- Takes a servo motor's torque through the middle of a two-stage reducer to the three spur gears at its far end. Datum: the reducer's output face, z away from the motor.
- Motor shaft: ⌀22, tip at z = -19, M6 thread in its end. Key 6 wide, standing 2.5 above the shaft, from z = -48 to -25.
- Spur gears: module 1, 52 teeth, 8 wide from z = 57 to 65, centres 36 from the axis.
- Ways through: ⌀38 from z = -20 to 0, then ⌀30 through the reducer. The gear goes in already mounted on the motor.
- Duty: 12.5 Nm peak, 3000 rpm, reversing, with brake stops. Runs in grease.
- Two in each robot, 600 a year.

The centre distance settles the teeth: 36 mm at module 1 leaves 2 × 36 - 52 = 20. The pinion is 22 mm over its tips, so it passes the ⌀30 way while sitting on the motor. It is 12 mm long, 2 mm more than the spur gears at each end.

Gear, stem and sleeve are one piece of 16MnCr5: turned, slotted, hobbed, then case-hardened and ground, because the teeth reverse under load all day.

The stem is ⌀17, just under the root diameter of 17.5, so the hob runs out freely. At 12.5 Nm its shear stress is 12,500 / 943 mm³ = 13 MPa. The sleeve is ⌀33, which clears the ⌀38 way by 2.5 mm all round. Its keyway ends in a ⌀7 cross hole, where the slotting tool's chips break off. A 6.6 mm hole runs from the shaft's tip to the far end, for a long M6 screw that holds the gear on the shaft.

The model, in build123d:

```python
"""Large input gear."""

import math
from types import SimpleNamespace as Sizes
from build123d import *

CLEAR = {3: 3.4, 4: 4.5, 5: 5.5, 6: 6.6, 8: 9, 10: 11, 16: 18}
UP = (0, 0, 1)
BACK = (1, 0, 0)
RIGHT = (0, 1, 0)
RV42 = Sizes(out_d=118, pilot_d=136, flange_d=159, flange_at=22, seat=42, length=56, case_pcd=147, case_screw=6, out_pcd=88, out_screw=10,
             dowel=6, dowel_out=14, crank_r=36, spur=52, floor=20, boss_d=136, case_thread=20)
MODULE, PINION, BACKLASH = 1, 20, 0.08
SERVO130 = Sizes(frame=130, corner=82.5, flange=12, pilot_d=110, pilot=6, pcd=145, screw=8, bolts=4, shaft_d=22, shaft=55, stator=116,
                 brake=164, end=211, cap_d=80, gap=74, seal_d=118, cord=2, end_screw=6, lip_d=38)
KEY_W = 6
KEY_RISE = 2.5


def turned(profile, at=Plane.XY):
    """The solid that a half section of (radius, level) sweeps about a plane's axis."""
    return at * Solid.revolve(Face(Wire.make_polygon([(r, 0, z) for r, z in profile])), 360, Axis.Z)


def drum(d, start, end, at=Plane.XY):
    return Solid.make_cylinder(d / 2, abs(end - start), at.offset(min(start, end)))


def block(xs, ys, zs, at=Plane.XY):
    return at * Solid.make_box(*(abs(b - a) for a, b in (xs, ys, zs)), Plane(tuple(min(v) for v in (xs, ys, zs))))


def drills(*patterns):
    """What the drills and taps take out. Threads stand at their major diameter."""
    tools = []
    for h in patterns:
        profile = [(0, 1), (h.d / 2, 1), (h.d / 2, -h.depth - 0.5), (0, -h.depth - 0.5)]
        if h.kind in ("tapped", "dowel"):
            r = (h.d - (h.pitch if h.kind == "tapped" else 0.2)) / 2
            profile[2:] = [(h.d / 2, -h.depth), (r, -h.depth), (r, -h.drilled), (0, -h.drilled - 0.36 * r)]
        elif h.kind == "blind":
            profile[2:] = [(h.d / 2, -h.depth), (0, -h.depth - 0.3 * h.d)]
        tools += [place * turned(profile) for place in h.places()]
    return tools


def involute(teeth, module, backlash, steps=5):
    """One flank from root to tip, as (radius, angle from the tooth's middle)."""
    pitch = module * teeth / 2
    base, root, tip = pitch * math.cos(math.radians(20)), pitch - 1.25 * module, pitch + module
    unrolled = lambda r: math.tan(a := math.acos(min(base / r, 1))) - a
    half = (math.pi * module / 2 - backlash) / 2 / pitch + unrolled(pitch)
    start = max(base, root)
    return [(r, half - unrolled(r)) for r in [root] * (root < base) + [start + (tip - start) * (k / steps) ** 1.5
                                                                       for k in range(steps + 1)]]


def spur_gear(teeth):
    flank, edges = involute(teeth, MODULE, BACKLASH), []
    polar = lambda r, a: Vector(r * math.cos(a), r * math.sin(a))
    for k in range(teeth):
        mid, step = math.tau * k / teeth, math.tau / teeth
        up, down = [polar(r, mid - a) for r, a in flank], [polar(r, mid + a) for r, a in flank[::-1]]
        edges += [Edge.make_spline(up), Edge.make_three_point_arc(up[-1], polar(flank[-1][0], mid), down[0]), Edge.make_spline(down),
                  Edge.make_three_point_arc(down[-1], polar(flank[0][0], mid + step / 2), polar(flank[0][0], mid + step - flank[0][1]))]
    return Face(Wire(edges))


def lathe_work(outside, inside=None, *holes):
    inside = inside or [(0, outside[0][1]), (0, outside[-1][1])]
    with BuildPart() as piece:
        with BuildSketch(Plane.XZ):
            Polygon(*outside, *inside[::-1], align=None)
        revolve(axis=Axis.Z)
        if holes:
            add(drills(*holes), mode=Mode.SUBTRACT)
    return piece.part


def input_gear(rv, motor):
    """Sleeve on the motor's shaft, stem through the reducer, and pinion, along the joint's axis"""
    g = Sizes(tip=motor.shaft - motor.gap, teeth=(rv.length - 1, rv.length + 11), sleeve_d=motor.shaft_d + 11, stem_d=17,
              hole=CLEAR[motor.end_screw])
    g.start, g.tip_d = g.tip - 1.4 * motor.shaft_d, MODULE * (PINION + 2)
    g.start = round(g.start)
    r, (t0, t1) = g.sleeve_d / 2, g.teeth
    g.outside = [(r - 1, g.start), (r, g.start + 1), (r, g.tip + 5), (g.stem_d / 2, g.tip + 5 + r - g.stem_d / 2), (g.stem_d / 2, t0),
                 (g.tip_d / 2, t0), (g.tip_d / 2, t1 - 0.5), (g.tip_d / 2 - 0.5, t1)]
    g.inside = [(motor.shaft_d / 2 + 0.5, g.start), (motor.shaft_d / 2, g.start + 0.5), (motor.shaft_d / 2, g.tip), (g.hole / 2, g.tip),
                (g.hole / 2, t1)]
    g.key_to, g.key_end, g.relief = motor.shaft_d / 2 + KEY_RISE + 0.3, g.tip - 4.5, 7
    return g


rv = RV42
motor = SERVO130

g = input_gear(rv, motor)
with BuildPart() as gear:
    add(lathe_work(g.outside, g.inside))
    extrude(Pos(0, 0, g.teeth[0]) * (Face(Wire.make_circle(g.tip_d)) - spur_gear(PINION)), 13, dir=UP, mode=Mode.SUBTRACT)
    add(block((0, g.key_to), (-KEY_W / 2, KEY_W / 2), (g.start, g.key_end)), mode=Mode.SUBTRACT)
    # the keyway runs out into a cross hole
    add(drum(g.relief, 0, g.sleeve_d, Plane((0, 0, g.key_end), x_dir=RIGHT, z_dir=BACK)), mode=Mode.SUBTRACT)

result = gear.part
```
